This bar carries the two swinging blades of a rotary mower at 2,300 rpm. It is screwed under a hub on the engine's shaft, and any error of centring is felt as vibration.

Datum: the shaft's axis. The hub has a pilot of 37.9 mm diameter, 8 mm long, a flange of 88 mm, and two M10 threads at 33 mm to each side. Each blade swings on a bush 220 mm from the axis. The bush's spigot, 19.92 mm in diameter and 7.5 mm long, goes into the bar from below and takes the blade's pull. An M12 screw with a 35 mm washer clamps it from above.

A blade weighs 0.44 kg and pulls outward with 7.7 kN. Its centre of mass is 10 mm below the bar's underside. Engine torque is 44 N m. The blades sweep an 800 mm circle. Stones, sand and wet grass. 300 a year.

Pull sets the section and centring sets the process. I cut the bar from 8 mm S355, tough enough to bend before it breaks on a stump. It is as thick as the pilot is long, and the 7.5 mm spigots stay just below its top, so the washers clamp the bar.

At each pivot it is 60 mm wide with a 20 mm hole: 7,700 / (40 x 8) = 24 MPa from the blade alone. In the middle it widens to 100 mm. There the bar's own pull and that of the blades' fixings add about 9 kN, on 62 x 8 mm beside the bore: 34 MPa.

The blades hang under the bar, so their pull also bends it. The lever to the middle of its thickness is 10 + 4 = 14 mm: 7,700 x 14 = 108 N m. That adds 108,000 / (40 x 8² / 6) = 253 MPa at the pivot and 108,000 / (62 x 8² / 6) = 163 MPa beside the bore. Together with the tension it makes 277 and 197 MPa. S355 yields at 355 MPa, so the bar holds, with a margin of 1.3 at the pivots.

At this speed, 3.2 kg of bar and blades running 0.1 mm off centre shakes with 19 N. So the 38 mm middle hole is bored after laser cutting, and both pivot holes are drilled and reamed in a jig that stands in it. The finished bar is balanced with a matched pair of blades.

The model, in build123d:

```python
"""Blade bar."""

import math
from build123d import *

CLEAR = {3: 3.4, 4: 4.5, 5: 5.5, 6: 6.6, 8: 9, 10: 11, 12: 13, 16: 17}  # clearance holes
BLADE_PIVOT_R = 220
BLADE_BAR_T = 8
BLADE_BAR_W = (100, 60)
BLADE_BAR_HOLE = 20
BLADE_HUB_SCREWS = 66
BLADE_HUB_PILOT = 38


def sin(degrees):
    return math.sin(math.radians(degrees))


def cos(degrees):
    return math.cos(math.radians(degrees))


def on_circle(d, count, start=45):
    return [(d / 2 * cos(start + k * 360 / count), d / 2 * sin(start + k * 360 / count)) for k in range(count)]


def facing_up(edges):
    face = Face(Wire(edges))
    return face if face.normal_at().Z > 0 else -face


def belt_line(circles, offset=0):
    """The arcs and lines of a band drawn counter-clockwise round circles (x, y, radius); a negative radius is passed on its other side."""
    circles = [(Vector(x, y), r + offset) for x, y, r in circles]
    normals, edges = [], []
    for (p, r), (q, s) in zip(circles, circles[1:] + circles[:1]):
        normals.append(math.degrees(math.atan2((q - p).Y, (q - p).X) - math.acos((r - s) / (q - p).length)))
    for k, (p, r) in enumerate(circles):
        q, s = circles[(k + 1) % len(circles)]
        start, end = normals[k - 1], normals[k]
        sweep = (end - start) % 360 if r > 0 else -((start - end) % 360)
        edges.append(Edge.make_three_point_arc(*(p + Vector(cos(a), sin(a)) * r for a in (start, start + sweep / 2, end))))
        edges.append(Edge.make_line(p + Vector(cos(end), sin(end)) * r, q + Vector(cos(end), sin(end)) * s))
    return edges


def hull(circles, offset=0):
    return facing_up(belt_line(circles, offset))


def holes(d, points):
    """Round holes in the sketch that is being drawn."""
    with Locations(*points):
        Circle(d / 2, mode=Mode.SUBTRACT)


with BuildPart() as bar:
    with BuildSketch():
        middle, end = (w / 2 for w in BLADE_BAR_W)
        add(hull([(BLADE_PIVOT_R, 0, end), (0, 0, middle), (-BLADE_PIVOT_R, 0, end), (0, 0, middle)]))
        holes(BLADE_HUB_PILOT, [(0, 0)])
        holes(CLEAR[10], on_circle(BLADE_HUB_SCREWS, 2, 0))
        holes(BLADE_BAR_HOLE, on_circle(2 * BLADE_PIVOT_R, 2, 0))
    extrude(amount=BLADE_BAR_T)

result = bar.part
```
